Inside a square boom tube, 95.6 mm across with 3 mm inner corner radii, this part stands with its front face 62 mm from the open rear end and anchors the lead screw that moves the boom's sliding tip. The screw's flanged bearing rests on its front face with a pilot of 28 mm diameter, 6 mm long, and has four M5 threads on a 21 mm radius at 45 degrees, reached only from the rear. Moving the tip takes 500 N, and driving the vehicle into an obstacle can push along the screw with 4.1 kN; 300 are needed a year.

The screw and its bearing come in from the front with the sliding tip, so the bearing has to be fastened from behind. The plate therefore has four plain 5.5 mm holes, and the screws pass through it from the open tail into the bearing's threads.

I make it 7.9 mm thick. That is more than the 6 mm pilot, so the pilot seats fully and doesn't stick out behind. A 4.1 kN push is small for S355 plate held on all four sides.

The outline is laser-cut to 93.9 mm with 6 mm corners. In a tube of true size that leaves 0.85 mm a side, and the plate is welded along its four straight edges from the tail, with the weld's leg made larger by the gap. The tube neither centres the plate nor squares it up: a plate this thin can lean freely in the gap, and each degree is 17 mm in a metre of screw. So before it is tacked, it is wedged until the gaps on opposite sides are alike within 0.2 mm, and its rear face is set 54.1 mm deep from the tube's squared end, alike within 0.2 mm at all four corners. It is measured again after welding, and the bearing's flange is shimmed if the weld has drawn the plate.

A closer plate wouldn't enter every tube. Bought tube of this size can be 0.8 mm small across with a wall 0.3 mm too thick, and its bore is then 94.2 mm. A 95.3 mm plate would be 1.1 mm too big for it; this one has 0.15 mm a side. In the largest tube the gap is 1.55 mm a side, which the weld still bridges. The 6 mm corners clear a tube whose inner corners are rounder than 3 mm. There may also be a seam bead inside, so any bead is ground off the last 62 mm before the plate goes in.

The centre hole is 28.4 mm. The 0.4 mm over the pilot lets the bearing settle on the screw's line before its screws are tightened, because the weld may move the plate a little.

The model, in build123d:

```python
"""Bulkhead. Welded into the boom's tail; it carries the lead screw's bearing.
The origin is the middle of the front face, and z points to the boom's front."""

import math
from build123d import *

T8 = 7.94
BOOM = 101.6
BOOM_WALL = 3
BOOM_R = 6
LEAD_PILOT = 28
LEAD_BEARING_R = 21
HERE = [Location()]


def at(point, z=(0, 0, 1), x=None):
    """A place whose z axis points along z."""
    return Plane(origin=point, z_dir=z, x_dir=x).location


def on_top(points, z, down=False):
    return [at((x, y, z), (0, 0, -1 if down else 1), (1, 0, 0)) for x, y in points]


def polar(r, angle):
    return r * math.cos(math.radians(angle)), r * math.sin(math.radians(angle))


def circle_of(r, count, start=0):
    return [polar(r, start + 360 * k / count) for k in range(count)]


def outline(points, plane=Plane.XY):
    """A closed sketch through points (x, y) or (x, y, corner radius)."""
    flat = [p[:2] for p in points]
    if sum(a[0] * b[1] - a[1] * b[0] for a, b in zip(flat, flat[1:] + flat[:1])) < 0:
        flat.reverse()
    with BuildSketch(plane) as sketch:
        Polygon(*flat, align=None)
        for x, y, r in (p for p in points if len(p) == 3):
            fillet(sketch.vertices().sort_by_distance((x, y, 0))[0], r)
    return sketch.sketch


def block(x, y, z, r=0, mode=Mode.ADD):
    """A box between the given limits, its upright corners rounded by r."""
    corners = [(a, b, r) if r else (a, b) for a, b in ((x[0], y[0]), (x[1], y[0]), (x[1], y[1]), (x[0], y[1]))]
    extrude(outline(corners, Plane.XY.offset(z[0])), z[1] - z[0], dir=(0, 0, 1), mode=mode)


def holes(places, d, depth, blind=False):
    """Drills into the work from each place; a blind hole ends in the drill's point."""
    profile = [(0, 0, 1.5), (d / 2, 0, 1.5), (d / 2, 0, -depth), (0, 0, -depth - 0.3 * d * blind)]
    drill = Solid.revolve(Face(Wire.make_polygon(profile)), 360, Axis.Z)
    add([place * drill for place in places], mode=Mode.SUBTRACT)


# Enters the smallest bought tube: 0.4 a side for its size, 0.3 for its wall, and 0.15 to spare
half = BOOM / 2 - BOOM_WALL - 0.85
with BuildPart() as p:
    block((-half, half), (-half, half), (-T8, 0), BOOM_R)  # rounder than the tube's inner corners
    holes(HERE, LEAD_PILOT + 0.4, T8)
    holes(on_top(circle_of(LEAD_BEARING_R, 4, 45), 0), 5.5, T8)

result = p.part
```
